Each arm of a pocket quadcopter must click into place, open and folded. A small spring in the body does it, pressing on the arm's plastic eye. For a rear left arm, measured from its upright pivot axis:

- The eye has a 3.8 mm radius and two notches with 36° flanks. They suit a round nose of 1.5 mm radius, centred 4.85 mm from the axis, 28.5° rearward of the inboard direction. Between notches the nose is lifted by 0.45 mm.
- Wanted: about 2 N in a notch, and no more than 4 N between them.
- The body offers a rib 10.0 mm forward, 1.16 mm thick, with an upright slot 0.4 mm wide, 6.1 mm inboard, open at the top, its floor 0.6 mm above the floor of the spring's room. A post 4.9 mm forward, 1.1 mm wide, backs the spring 6.25 mm inboard.
- The room is 2.2 mm high.
- Front and right arms are mirrored; one part should serve all. 800,000 a year, fitted by hand without tools.

A strip of hard 301 stainless, 0.3 x 2 mm, stamped and bent, gives this force in the room available.

A straight of 10.6 mm runs through the slotted rib and past the post. Bends of 75° and 110° at 1.2 mm inside radius then form the nose, which gives the 1.5 mm outer radius that the notches want. The leaf is formed 0.5 mm further toward the eye than it sits, and that is its preload.

Near the tail, both edges are cut in to leave a neck 0.8 mm high. It drops into the slot, and the full-height strip on either side stops it from sliding lengthwise. The leaf is symmetrical about its mid-height, so turned over it serves the mirrored corners.

Between notches the force is an estimated 3.7 N. At a 6.7 mm lever from the post that makes 25 N·mm on 2 x 0.3²/6 = 0.03 mm³, or about 830 MPa. Only hard strip takes that; the life needs a test. Tumbling removes burrs that would cut the eye.

The part in CadQuery (millimetres):

```python
"""Detent leaf."""

import math
import cadquery as cq

PIVOT_X = 20.4
PIVOT_Y = 27.2
ARM_ANGLE = 29
FOLD = 115
LEAF_T, LEAF_H, LEAF_R, LEAF_BENDS, LEAF_LIP, LEAF_NOTCH = 0.3, 2, 1.2, (75, 110), 0.3, 1.25
LEAF_X = 14.3
LEAF_SEAT_Y = 17.2
LEAF_TAIL = 1.6
LEAF_NECK = 0.8
DETENT_LIFT = 0.45
DETENT_PRELOAD = 0.5
EYE_R = 3.8


def polar(radius, degrees):
    return radius * math.cos(math.radians(degrees)), radius * math.sin(math.radians(degrees))


def at_pivot(u, v, angle=ARM_ANGLE):
    """A point given along and across the rear left arm, in the plan of the fuselage."""
    (a, b), (c, d) = polar(u, angle), polar(v, angle + 90)
    return PIVOT_X + a + c, PIVOT_Y + b + d


NOSE_R = LEAF_R + LEAF_T
NOSE_SEAT = EYE_R + NOSE_R - DETENT_LIFT  # from the pivot to the centre of the leaf's nose, in a notch
NOTCH_ANGLE = 180 - FOLD / 2


def leaf_runs():
    """The leaf's straight from its tail to the first bend, and the flat between its two bends."""
    r, bend = LEAF_R + LEAF_T / 2, math.radians(LEAF_BENDS[0])
    x, y = at_pivot(NOSE_SEAT - DETENT_PRELOAD, 0, ARM_ANGLE + NOTCH_ANGLE)
    flat = (x - LEAF_X - r + 2 * r * math.cos(bend)) / math.sin(bend)
    return y - 2 * r * math.sin(bend) - flat * math.cos(bend) - LEAF_SEAT_Y + LEAF_TAIL, flat


def leaf_side(offset):
    """The ends of the leaf's straights and bends, from tail to lip, at an offset to the left of its middle line."""
    (straight, flat), r = leaf_runs(), LEAF_R + LEAF_T / 2
    knee, nose = LEAF_BENDS
    steps = [  # length and direction of each step, and the heading at its end
        (straight, 0, 0),
        (2 * r * math.sin(math.radians(knee / 2)), -knee / 2, -knee),
        (flat, -knee, -knee),
        (2 * r * math.sin(math.radians(nose / 2)), nose / 2 - knee, nose - knee),
        (LEAF_LIP, nose - knee, nose - knee),
    ]
    x, y = -LEAF_TAIL, 0
    points = [(x, y + offset)]
    for length, direction, heading in steps:
        dx, dy = polar(length, direction)
        x, y = x + dx, y + dy
        a, b = polar(offset, heading + 90)
        points.append((x + a, y + b))
    return points


def make_detent_leaf():
    """As it is formed, so that its nose stands into the eye by the preload. It runs along x from its neck, and is the same either way up."""
    left, right = leaf_side(LEAF_T / 2), leaf_side(-LEAF_T / 2)
    leaf = (
        cq.Workplane("XY")
        .moveTo(*left[0])
        .lineTo(*left[1])
        .tangentArcPoint(left[2], relative=False)
        .lineTo(*left[3])
        .tangentArcPoint(left[4], relative=False)
        .lineTo(*left[5])
        .lineTo(*right[5])
        .lineTo(*right[4])
        .tangentArcPoint(right[3], relative=False)
        .lineTo(*right[2])
        .tangentArcPoint(right[1], relative=False)
        .lineTo(*right[0])
        .close()
        .extrude(LEAF_H / 2, both=True)
    )
    notches = (
        cq.Workplane("XZ")
        .rarray(1, LEAF_H + LEAF_NECK, 1, 2)
        .rect(LEAF_NOTCH, LEAF_H)
        .extrude(LEAF_T, both=True)
        .edges("|Y")
        .fillet(LEAF_T / 2)
    )
    return leaf.cut(notches)


result = make_detent_leaf()
```
